We need 400 a year of a lengthwise rib that also holds the inner end of a suspension pivot. Measure from the drive axle, rearward positive, and from the top of the 5 mm floor plate.

In a frame of welded steel, the rib runs between a caster seat, whose face is at -256, and a bulkhead at +243 that is 70 high. The pivot pin, 25 across, lies at +200 and 80 up. It pushes this rib upward with up to 6.1 kN, and its bore must line up with an outer lug. A 6 mm cross rib passes at -40 and keeps its lowest 8 mm whole. At +165 a tie 36 high is welded to the side. The floor has slots of 30.4 x 8.4 at -200, +20 and +190. Over the axle a gearbox swings down to 30 above the floor. Indoors, dry.

One flat piece does both jobs: a low rib under the gearbox, and a hump that carries the pin. It is laser-cut from 8 mm S355, which suits the floor's slots and welds to the steel around it.

The front part is 26 high, 4 mm under the gearbox at its lowest. From +45 the edge climbs to 105, and it falls to the bulkhead's 70 at the rear. The hump leaves 12.5 mm of steel over the pin. At 6.1 kN that shears with 6,100 / (2 x 12.5 x 8) = 30.5 MPa, and the pin presses on its bore with 6,100 / (25 x 8) = 30.5 MPa. Radii of 20 ease the corners of the hump.

A notch from below, 6.4 wide and 8.1 high, straddles the cross rib. Three tabs locate the piece. The bore is finished after welding, in line with the outer lug's, since welding would pull it out of line. Cut at its full 25, it would have nothing left to finish, so the laser cuts it at 23, for 1 mm of stock all round. The outer lug's designer is asked to have that bore cut at 23 too.

The part in FreeCAD (millimetres):

```python
"""Stringer. Runs from the front caster's seat, under the reducer, to the bulkhead; its hump is the inner lug of the rocker's pivot.
It is drawn lying on its side: x runs rearward from the drive axle, y up from the top of the floor plate, and z through the thickness."""

import FreeCAD as App
import Part
from FreeCAD import Vector

CLEARANCE, BASE_T, PLATE_T = 25, 5, 6
FLOOR = CLEARANCE + BASE_T
TAB, TAB_DEPTH, TAB_PLAY, FIT_UP = 30, 4, 0.2, 0.1
RIB_T = 8
OUTRIGGER_Y = -40
HALVING = 8
STRINGER_H = 26
STRINGER_TABS = (-200, 20, 190)
BULKHEAD_Y = 246
BULKHEAD_H = 70
CASTER_Y = 340
SEAT_W = 168
WHEEL_D = 220
AXLE_Z = WHEEL_D / 2
PIVOT_Y = 200
PIN_D = 25
WELD_STOCK = 1  # all round in the pin's bore, which is finished to PIN_D after welding


def circles(d, at):
    """Round holes through the rib."""
    return [Part.makeCylinder(d / 2, RIB_T, Vector(x, y, 0)) for x, y in at]


def tabs(places):
    return [Part.makeBox(TAB, 2 * TAB_DEPTH, RIB_T, Vector(at - TAB / 2, -TAB_DEPTH, 0)) for at in places]


LUG_BACK, PIN_AT = BULKHEAD_Y - PLATE_T / 2 - FIT_UP, (PIVOT_Y, AXLE_Z - FLOOR)

front, hump = SEAT_W / 2 - CASTER_Y + FIT_UP, PIN_AT[1] + PIN_D
points = [(front, 0), (LUG_BACK, 0), (LUG_BACK, BULKHEAD_H), (PIVOT_Y + 18, hump), (PIVOT_Y - 18, hump), (45, STRINGER_H), (front, STRINGER_H)]
outline = Part.makePolygon([Vector(x, y, 0) for x, y in points + points[:1]])
rib = Part.Face(outline).extrude(Vector(0, 0, RIB_T))
corners = [e for e in rib.Edges if e.BoundBox.ZLength > RIB_T / 2 and 0 < e.CenterOfMass.x < LUG_BACK - 1]
rib = rib.makeFillet(20, corners)

slot_w, slot_h = PLATE_T + 2 * TAB_PLAY, HALVING + FIT_UP
slot = Part.makeBox(slot_w, 2 * slot_h, RIB_T, Vector(OUTRIGGER_Y - slot_w / 2, -slot_h, 0))
rib = rib.cut([slot] + circles(PIN_D - 2 * WELD_STOCK, [PIN_AT]))
rib = rib.fuse(tabs(STRINGER_TABS)).removeSplitter()

result = rib
Part.show(result)
```
